Where a robot's cable conduit crosses the elbow joint it must be held well away from the housing, or it would rub on the passing arm. One bracket carries its clamp.

Take as origin the point of the pad's plane under the clamp's middle; x along the conduit, z away from the housing; mm:
- Pad 40 × 30, centred at (0, −62), with two M6 threads at x = ±9.
- Clamp seat at z = 140: 30 along x and 70 along y, with two M6 screws at y = ±26 that reach 6 into the bracket.
- The conduit's middle lies 29 above that seat.
- It pulls with up to 100 N any way as the joint swings.
- The screws must be reachable with a straight key.
- Dust and splashing water; 200 a year.

Pad and clamp lie side by side at different heights, which makes a Z of bent sheet: foot, web and seat. Two bends in laser-cut S235 do it, tumbled and powder-coated.

The sheet is 6 thick because the clamp's M6 screws thread into it, and that gives six turns. A width of 36 covers the clamp's 30 with a small margin. The web stands between the pad's screws and the clamp's end, at y = −44 to −38. The foot points away from the clamp, so a key reaches its screws past the seat's edge. The seat is 80 long, of which the bend takes 12. That leaves 68 flat for the clamp's 70: its last 3 stand over the curve, with a gap of 0.4 at most, while both screws sit in the flat.

The worst pull is across the conduit. At the web's root it gives 100 N × 169 mm / 216 mm³ = 78 MPa, a third of the steel's yield. The bends have an inner radius of 6, equal to the sheet, so that they don't crack. The seat's hole at y = −26 begins only 3.5 from the bend, which would pull a laser-cut hole oval, so the seat's two holes are drilled and tapped after bending.

The part in FreeCAD (millimetres):

```python
"""Elbow bracket."""

import math

import FreeCAD as App
import Part
from FreeCAD import Vector

CLEARANCE = {3: 3.4, 4: 4.5, 5: 5.5, 6: 6.6, 8: 9, 10: 11, 12: 13.5, 16: 17.5, 20: 22}


def polar(radius, degrees):
    return radius * math.cos(math.radians(degrees)), radius * math.sin(math.radians(degrees))


ELBOW_CLAMP_RISE = 140
ELBOW_BRACKET = (36, -74, -44, 36)  # width, and y of its toe, web and end
ELBOW_CLAMP_BOLTS = [(-9, -62), (9, -62)]
CLAMP_BOLTS = [(0, -26), (0, 26)]
BRACKET_SHEET, BRACKET_RADIUS, BRACKET_CORNER = 6, 6, 6

width, toe, web, end = ELBOW_BRACKET
rise = ELBOW_CLAMP_RISE
t, r = BRACKET_SHEET, BRACKET_RADIUS


def spot(y, z):
    """A point on the side of the bracket."""
    return Vector(-width / 2, y, z)


def line(a, b):
    return Part.LineSegment(spot(*a), spot(*b)).toShape()


def bend(centre, radius, start, stop):
    """An arc on the side of the bracket, between two angles from +y."""
    points = []
    for degrees in (start, (start + stop) / 2, stop):
        u, v = polar(radius, degrees)
        points.append(spot(centre[0] + u, centre[1] + v))
    return Part.Arc(*points).toShape()


low = (web - r, t + r)
high = (web + t + r, rise - t - r)
profile = Part.Wire([
    line((toe, 0), (low[0], 0)),
    bend(low, r + t, -90, 0),
    line((web + t, low[1]), (web + t, high[1])),
    bend(high, r, 180, 90),
    line((high[0], rise - t), (end, rise - t)),
    line((end, rise - t), (end, rise)),
    line((end, rise), (high[0], rise)),
    bend(high, r + t, 90, 180),
    line((web, high[1]), (web, low[1])),
    bend(low, r, 0, -90),
    line((low[0], t), (toe, t)),
    line((toe, t), (toe, 0)),
])
bracket = Part.Face(profile).extrude(Vector(width, 0, 0))

# upright edges at the corners of the toe and the end
corners = [e for e in bracket.Edges
           if abs(abs(e.CenterOfMass.x) - width / 2) < 1e-4
           and min(abs(e.CenterOfMass.y - toe), abs(e.CenterOfMass.y - end)) < 1e-4]
bracket = bracket.makeFillet(BRACKET_CORNER, corners)

# foot screws
holes = [Part.makeCylinder(CLEARANCE[6] / 2, t + 2, Vector(x, y, -1)) for x, y in ELBOW_CLAMP_BOLTS]
# clamp screws
holes += [Part.makeCylinder(6 / 2, t + 2, Vector(x, y, rise - t - 1)) for x, y in CLAMP_BOLTS]

result = bracket.cut(holes)
Part.show(result)
```
